Between the left and right legs of a crop drone, at each end, runs a brace that steadies them and carries the two forks that hold the folded rotor arms. From the middle between the legs, with x sideways and y away from the aircraft's centre, clamps for 20 mm tube grip it from x = 222 to 246 mm on each side with an M4 bolt at 234; each fork's 44 mm long saddles are centred on x = 192, with M4 bolts at 180 and 204, all bolts running level along y. A hopper's wall stands at y = −13 up to 160 mm either side of the middle, with its corners rounded by 70 mm, and has 3 mm of play, so the tube must keep at least 10 mm from it; a fork is pulled with up to 55 N, and 600 braces are needed a year for wet fields.

A straight 20 mm tube would pass the hopper's wall by only 3 mm, which its play uses up. So the brace is cranked outward between the forks and reaches 40 mm out, with a nose about 120 mm wide before rounding. That leaves 12 mm to the hopper's rounded corner, where the tube comes nearest.

The ends must stay straight for clamps and saddles. The saddles end at x = 170, and with a 50 mm bend radius the first bend begins at 142, 28 mm past them. All four bends share that radius and lie in one plane, so the tube needs no twist between them.

I use 6061 tube with a 1.5 mm wall, bent in the T4 temper and then aged to T6. Six 4.5 mm holes are drilled in a jig afterwards, at the angle that keeps the bolts level when the nose is tilted up by 8°. Powder coat keeps off wet fertiliser.

The crank has a price: the brace gives more under a pull between the legs than a straight tube. At 40 mm the price is small: 100 N stretches the brace by about 0.1 mm with its ends free to turn, against 0.01 mm for a straight tube. A deep crank would cost too much: at a reach of 265 mm the same pull gives 3 mm with the ends held fast and 7.5 mm with them free to turn, and the brace would hardly steady the legs.

The model, in build123d:

```python
"""Brace."""

import math
from build123d import *

BRACE_D = 20
BRACE_WALL = 1.5
BRACE_BEND = 50
BRACE_TILT = 8
BRACE_END, BRACE_KNEE, BRACE_NOSE, BRACE_REACH = 246, 128, 60, 40
TEE_BOLT_X = 234
FORK_BOLTS = (180, 204)
X = Vector(1, 0, 0)
BOTH = (1, -1)


def sin(angle):
    return math.sin(math.radians(angle))


def cos(angle):
    return math.cos(math.radians(angle))


def mirrored(*half):
    """The right half of an outline, completed about x = 0."""
    return (*half, *((-p[0], *p[1:]) for p in half[::-1]))


def rod(at, along, d, length, mode=Mode.ADD):
    add(Solid.make_cylinder(d / 2, length, Plane(origin=at, z_dir=along)), mode=mode)


def drilled(at, along, d, depth):
    rod(at, along, d, depth, Mode.SUBTRACT)


BRACE_PATH = list(mirrored((BRACE_END, 0), (BRACE_KNEE, 0), (BRACE_NOSE, BRACE_REACH)))
BRACE_OUT = Vector(0, cos(BRACE_TILT), -sin(BRACE_TILT))
BRACE_HOLES = [(X * k * x + BRACE_OUT * BRACE_D / 2, -BRACE_OUT, 4.5, BRACE_D, False) for k in BOTH for x in (TEE_BOLT_X, *FORK_BOLTS)]
path = BRACE_PATH
radius = BRACE_BEND
d = BRACE_D
wall = BRACE_WALL
holes = BRACE_HOLES

with BuildPart() as part:
    with BuildLine() as middle:
        FilletPolyline(*path, radius=radius)
    with BuildSketch(Plane(origin=path[0], z_dir=Vector(path[1]) - Vector(path[0]))):
        with Locations(Rot(0, 0, 45)):
            Circle(d / 2)
            Circle(d / 2 - wall, mode=Mode.SUBTRACT)
    sweep(path=middle.wire())
    for at, along, hole, depth, _ in holes:
        drilled(Vector(at) - along, along, hole, depth + 2)

result = part.part
```
